On each flank of a sweeping robot a depth camera looks 45° forward and outward. Design the left camera's housing.

The datum is the camera's centre on the outer face of the flank, which is 3 thick and leans inward by 4.5°. Positions are (rearward, up).

- The camera reaches from 14 ahead to 12 behind, 26 up and down, and 22 out. Its front outer edge is cut at 45°, and there it looks out.
- The view needs a dark pane, 22 × 64 and 1.5 thick, with at least 18 × 60 clear.
- The flank has 3.8 mm holes at (36, ±20), reached from inside, and at (−21, −48), reached from both sides.
- It may stand out by at most 35, and must slide off shelves and cartons without catching.
- Indoors, dusty; 3,000 a year.

What brushes past should slide off, so the housing is a low pyramid with rounded edges that stands about 31 out at the camera. Its front slope is at exactly 45°, so it is also the window's plane: the pane is bonded behind an 18 × 60 opening and lies nearly square to the camera's view, about 4 ahead of it.

The opening is cut square to the slope. Cut along the flank's normal, 45° to the 2 wall, its inner edge would lie 2 further forward than its outer one: only 16 would be clear instead of 18, and a pane centred on it would have nothing to be bonded to along its front edge. Its middle lies where the camera's line of view meets the slope, 20.6 out from the datum and 12.6 ahead of it; only 4.8 further forward along the slope, the wall would hide about 5 of the camera's 18 wide face. So 18 × 60 is clear before the camera and the pane laps 2 all round. The mould still needs no slide, as its outer half forms the opening's front edge and its inner half the rear one.

It is moulded in ABS with 2 walls, and the slopes give the draft. The open side is cut to the flank's lean, so the rim sits flat.

Two bosses with 2.3 pilots take thread-forming screws from inside the flank. They stand behind the camera, so the lower front corner would lift. There one M3 screw goes in from outside, in a notch that is open toward the corner, so that its head lies sunk and a key reaches it.

The part in FreeCAD (millimetres):

```python
"""Left pod, drawn in its place on the robot: x is outward from the robot's middle, y rearward and z up from the floor.

The brief's datum lies at (268.8, 26, 353).
"""

import math
import FreeCAD as App
import Part
from FreeCAD import Vector

SEAM_Z = 414
HULL_X, HULL_LEAN = 264, 4.5  # the robot's half width at the height SEAM_Z; the flanks spread downward
FENDER_X = 300
POD_Y, POD_Z, POD_BASE_X = 40, 353, 262
POD_BASE, POD_TOP = (-54, 50, -64, 54), (-16, 36, -34, 36)  # y0, y1, z0, z1 about its middle
POD_BOSSES = [(POD_Y + 22, POD_Z + z) for z in (-20, 20)]
POD_FOOT = (POD_Y - 35, POD_Z - 48)  # the screw in its lower corner


def sin(degrees):
    return math.sin(math.radians(degrees))


def cos(degrees):
    return math.cos(math.radians(degrees))


def tan(degrees):
    return math.tan(math.radians(degrees))


def plane(origin, x_dir, z_dir):
    return App.Placement(origin, App.Rotation(x_dir, z_dir.cross(x_dir), z_dir, "ZXY"))


def placed(shape, placement):
    return shape.transformed(placement.toMatrix())


def pane(centre, length, width, radius):
    """The outline of a rounded rectangle in x, y."""
    a, b = length / 2 - radius, width / 2 - radius
    arcs = [
        Part.makeCircle(radius, centre + Vector(x, y, 0), Vector(0, 0, 1), start, start + 90)
        for x, y, start in ((a, b, 0), (-a, b, 90), (-a, -b, 180), (a, -b, 270))
    ]
    edges = []
    for arc, following in zip(arcs, arcs[1:] + arcs[:1]):
        edges.append(arc)
        edges.append(Part.makeLine(arc.valueAt(arc.LastParameter), following.valueAt(following.FirstParameter)))
    return Part.Wire(edges)


def cones(seat, centres, diameter, height, draft, floor=0):
    """Drafted bosses or cored holes that start at the floor and widen along the seat's normal."""
    return [
        placed(Part.makeCone(diameter / 2, diameter / 2 + height * tan(draft), height, Vector(x, y, floor)), seat)
        for x, y in centres
    ]


FLANK_NORMAL = Vector(cos(HULL_LEAN), 0, sin(HULL_LEAN))


def on_flank(y, z):
    return Vector(HULL_X + (SEAM_Z - z) * tan(HULL_LEAN), y, z)


def pod_body(depth):
    """The pod's rounded block, with all its faces moved inward by the depth."""
    ends = []
    for x in (POD_BASE_X + depth, FENDER_X - depth):
        sides = []
        for base, top, inward in zip(POD_BASE, POD_TOP, (1, -1, 1, -1)):
            slope = (top - base) / (FENDER_X - POD_BASE_X)
            sides.append(base + slope * (x - POD_BASE_X) + inward * depth * math.hypot(1, slope))
        y0, y1, z0, z1 = sides
        points = [Vector(x, POD_Y + y, POD_Z + z) for y, z in ((y0, z0), (y1, z0), (y1, z1), (y0, z1))]
        ends.append(Part.makePolygon(points + points[:1]))
    body = Part.makeLoft(ends, True, True)
    return body.makeFillet(8 - depth, [e for e in body.Edges if e.CenterOfMass.x > POD_BASE_X + 5])


POD_WALL = 2
POD_FACE = plane(Vector(289.4, POD_Y + POD_BASE[0] + 289.4 - POD_BASE_X, POD_Z), Vector(1, 1, 0), Vector(1, -1, 0))  # looks forward and outward; its middle lies in the camera's line of view
POD_SEAT = plane(on_flank(0, POD_Z), Vector(0, 1, 0), FLANK_NORMAL)
POD_FOOT_SEAT = plane(on_flank(*POD_FOOT), Vector(0, 1, 0), FLANK_NORMAL)


def pod_notch(depth, floor):
    """Room for the screw's head, open toward the pod's corner."""
    size, radius, height = 24 + 2 * depth, 4 + depth, 30
    grow = height * tan(2)
    notch = Part.makeLoft([
        pane(Vector(-8, -8, floor), size, size, radius),
        pane(Vector(-8, -8, floor + height), size + 2 * grow, size + 2 * grow, radius + grow),
    ], True, True)
    return placed(notch, POD_FOOT_SEAT)


def make_left_pod():
    bosses = [(y, (z - POD_Z) / cos(HULL_LEAN)) for y, z in POD_BOSSES]

    room = pod_body(POD_WALL)
    for boss in cones(POD_SEAT, bosses, 5.8, 40, 0.7, -2):
        room = room.cut(boss)
    room = room.cut(pod_notch(POD_WALL, -2))

    outside = placed(Part.makeBox(200, 200, 60, Vector(-50, -100, 0)), POD_SEAT)
    pod = pod_body(0).common(outside)
    pod = pod.cut(room).cut(pod_notch(0, POD_WALL))
    for hole in cones(POD_SEAT, bosses, 2.3, 16, -0.5):
        pod = pod.cut(hole)
    pod = pod.cut(placed(Part.makeCylinder(3.4 / 2, 6, Vector(0, 0, -3)), POD_FOOT_SEAT))
    window = Part.Face(pane(Vector(0, 0, -4), 18, 60, 6)).extrude(Vector(0, 0, 8))
    pod = pod.cut(placed(window, POD_FACE))  # square to the slope, so that the pane laps all round
    return pod.removeSplitter()


result = make_left_pod()
Part.show(result)
```
